House the electrics of a heat sealer and carry its press. Datum: middle of the underside; x right, y rear, z up, in mm.
The press's 320 x 260 deck rests at z 186, screwed at x 0, ±150, y ±120; its drive enters from above and reaches y 99.25. Side covers, 2.28 thick: screws at y ±117, z 15, 171. Feet, under 250 long bars: x ±132, y ±103. Electrics plate: x ±100, y ±99. Earth stud: x 60, y 116.
Front, as x/z: 45 instruments at -104/139, 0/139, 0/69; 42 gauge at -104/69; 22 switches at 91/139, 91/69.
Rear: 19 sockets at 122/32, 122/69, M3 on a 27 circle; 12 grommets at 13/114, -61/89; air unit at -64/145, -50/145, with an 80 x 56 plate inside.
Weight up to 45 kg; hose tug 100 N. Both sides open for service. Wiped with alcohol. 300 a year.

The press drops in from above and the electrics are reached from both sides, so floor, front and rear are one folded U, open at the top and sides. It is laser cut from 2.28 mm steel DC01 and takes ten bends.

Flanges 22 mm deep turn inward round the front and rear walls. They seat the deck and the covers, and end at y ±108, nearly 9 mm clear of the drive. Lips 22 mm high stiffen the floor's open edges. The body is 315.44 mm wide, so that two 2.28 mm covers bring it to the deck's 320 mm.

A thread cut in this sheet would have only about three turns, so the deck and cover holes take clinch nuts. The top flanges are drilled after bending, which keeps bending errors out of the deck's hole pattern.

Powder coat stands the daily wiping. Threads and the earth point are masked. The cover screws' heads bear on paint, which insulates, so the covers have no sure earth, and a loose mains wire could make them live. Before the covers are coated, a 9 mm circle round each of their screw holes must be masked, so that the 7.6 mm heads bear on bare steel. The covers' earthing is then to be tested.

The model, in CadQuery:

```python
"""Cabinet. Floor, front and rear from one blank; the origin is under the middle of the floor.

The heights of the front and rear cut-outs count from the bench, FOOT_H below the origin.
"""

import math
import cadquery as cq

CLEAR = {3: 3.4, 4: 4.5, 5: 5.5, 6: 6.6, 8: 9, 10: 11}
CLINCH_HOLE = {4: 5.4, 5: 6.4}
SIDES = (-1, 1)
WIDTH, DEPTH = 320, 260
FOOT_H = 20
FOOT_X, FOOT_Y = 132, 103
FOOT_SPOTS = [(i * FOOT_X, j * FOOT_Y) for i in SIDES for j in SIDES]
CAB_H, CAB_T, CAB_R = 186, 2.28, 2
CAB_W = WIDTH - 2 * CAB_T
CAB_FLANGE = 22  # inward flanges for deck and side covers
BEND_RELIEF = 0.5
FLANGE_GAP = 1
Y_FRONT, Y_REAR = -DEPTH / 2, DEPTH / 2
COVER_SPOTS = [(i * 117, j * 78) for i in SIDES for j in SIDES]
EARTH_STUD = (60, 116)
EARTH_STUD_D = 4
ROW_UPPER, ROW_LOWER = 159, 89
TIMER_AT, GAUGE_AT = (-104, ROW_UPPER), (-104, ROW_LOWER)
CONTROLLERS_AT = [(0, ROW_UPPER), (0, ROW_LOWER)]
BUTTON_AT, SELECTOR_AT = (91, ROW_UPPER), (91, ROW_LOWER)
METER_CUT = 45.2
SWITCH_HOLE, SWITCH_NOTCH = 22.4, (3.2, 13)  # IEC 60947-5-1
GAUGE_HOLE = 42
SOCKET_X = 122
SOCKETS_AT = [(SOCKET_X, 52), (SOCKET_X, ROW_LOWER)]  # mains below, pedal above
SOCKET_HOLE = 19.4
SOCKET_PCD = 27
SOCKET_SCREW = 3
SOCKET_SCREW_ANGLES = (90, 210, 330)
AIR_X = -57
AIR_Z = 134
AIR_L = 94
BOWL_TOP = -25
AIR_SCREW_UP = 31
AIR_SCREWS = [(s * 7, AIR_SCREW_UP) for s in SIDES]
ELBOW_8 = (23, 23)
OUTLET_X = AIR_X + AIR_L / 2
GROMMET_HOLE = 12
GROMMETS_AT = [(OUTLET_X + ELBOW_8[0], AIR_Z), (AIR_X - 4, AIR_Z + BOWL_TOP)]  # the second, for the gauge hose
DECK_SPOTS = [(x, j * 120) for j in SIDES for x in (-150, 0, 150)]
STANDOFF_D = 7.1
STANDOFF_SPOTS = [(i * 100, j * 99) for i in SIDES for j in SIDES]


def polar(r, angle):
    return r * math.cos(math.radians(angle)), r * math.sin(math.radians(angle))


SOCKET_SCREW_SPOTS = [polar(SOCKET_PCD / 2, a) for a in SOCKET_SCREW_ANGLES]


def folded(size, t, r, opening, opening_at):
    """The section of a sheet folded round a rectangle of that outer size, less an opening."""
    inside = cq.Sketch().rect(size[0] - 2 * t, size[1] - 2 * t).vertices().fillet(r).reset()
    return (
        cq.Sketch()
        .rect(*size)
        .vertices()
        .fillet(r + t)
        .reset()
        .face(inside, mode="s")
        .push([opening_at])
        .rect(*opening, mode="s")
        .reset()
    )


bend = CAB_R + CAB_T
mouth = DEPTH - 2 * CAB_FLANGE

shell = (
    cq.Workplane("YZ", origin=(-(CAB_W / 2 - bend), 0, CAB_H / 2))
    .placeSketch(folded((DEPTH, CAB_H), CAB_T, CAB_R, (mouth, CAB_H), (0, CAB_H / 2)))
    .extrude(CAB_W - 2 * bend)
)
uprights = (
    cq.Workplane("XY", origin=(0, 0, bend + BEND_RELIEF))
    .placeSketch(folded((CAB_W, DEPTH), CAB_T, CAB_R, (WIDTH, mouth), (0, 0)))
    .extrude(CAB_H - 2 * (bend + BEND_RELIEF))  # open reliefs where two bends meet
)
lips = (
    cq.Workplane("XZ", origin=(0, mouth / 2 - FLANGE_GAP, CAB_H / 2))
    .placeSketch(folded((CAB_W, CAB_H), CAB_T, CAB_R, (WIDTH, CAB_H), (0, CAB_FLANGE)))
    .extrude(mouth - 2 * FLANGE_GAP)  # stiffen the floor
)
top_flanges = (  # the top flanges reach over the uprights
    cq.Workplane("XY", origin=(0, 0, CAB_H - CAB_T))
    .rarray(1, DEPTH - CAB_FLANGE - bend - FLANGE_GAP, 1, 2)
    .rect(CAB_W, CAB_FLANGE - bend - FLANGE_GAP)
    .extrude(CAB_T)
)
cabinet = shell.union(uprights).union(lips).union(top_flanges)

front_cuts = (
    cq.Workplane("XZ", origin=(0, Y_FRONT, -FOOT_H))
    .pushPoints([TIMER_AT, *CONTROLLERS_AT])
    .rect(METER_CUT, METER_CUT)
    .extrude(-CAB_T)
    .pushPoints([GAUGE_AT])
    .circle(GAUGE_HOLE / 2)
    .extrude(-CAB_T)
    .pushPoints([BUTTON_AT, SELECTOR_AT])
    .circle(SWITCH_HOLE / 2)
    .extrude(-CAB_T)
    .pushPoints([(x, z + SWITCH_NOTCH[1] / 2) for x, z in (BUTTON_AT, SELECTOR_AT)])
    .rect(*SWITCH_NOTCH)
    .extrude(-CAB_T)
)
rear_cuts = (
    cq.Workplane("XZ", origin=(0, Y_REAR, -FOOT_H))
    .pushPoints(SOCKETS_AT)
    .circle(SOCKET_HOLE / 2)
    .extrude(CAB_T)
    .pushPoints([(x + dx, z + dz) for x, z in SOCKETS_AT for dx, dz in SOCKET_SCREW_SPOTS])
    .circle(CLEAR[SOCKET_SCREW] / 2)
    .extrude(CAB_T)
    .pushPoints(GROMMETS_AT)
    .circle(GROMMET_HOLE / 2)
    .extrude(CAB_T)
    .pushPoints([(AIR_X + x, AIR_Z + z) for x, z in AIR_SCREWS])
    .circle(CLEAR[5] / 2)
    .extrude(CAB_T)
)
cover_holes = (
    cq.Workplane("YZ", origin=(-CAB_W / 2, 0, CAB_H / 2))
    .pushPoints(COVER_SPOTS)
    .circle(CLINCH_HOLE[4] / 2)
    .extrude(CAB_W)
)
deck_holes = (
    cq.Workplane("XY", origin=(0, 0, CAB_H))
    .pushPoints(DECK_SPOTS)
    .circle(CLINCH_HOLE[5] / 2)
    .extrude(-CAB_T)
)
floor_holes = (
    cq.Workplane("XY")
    .pushPoints(FOOT_SPOTS)
    .circle(CLEAR[5] / 2)
    .extrude(CAB_T)
    .pushPoints(STANDOFF_SPOTS)
    .circle(STANDOFF_D / 2)
    .extrude(CAB_T)
    .pushPoints([EARTH_STUD])
    .circle(EARTH_STUD_D / 2)
    .extrude(CAB_T)
)

result = (
    cabinet.cut(front_cuts)
    .cut(rear_cuts)
    .cut(cover_holes)
    .cut(deck_holes)
    .cut(floor_holes)
)
```
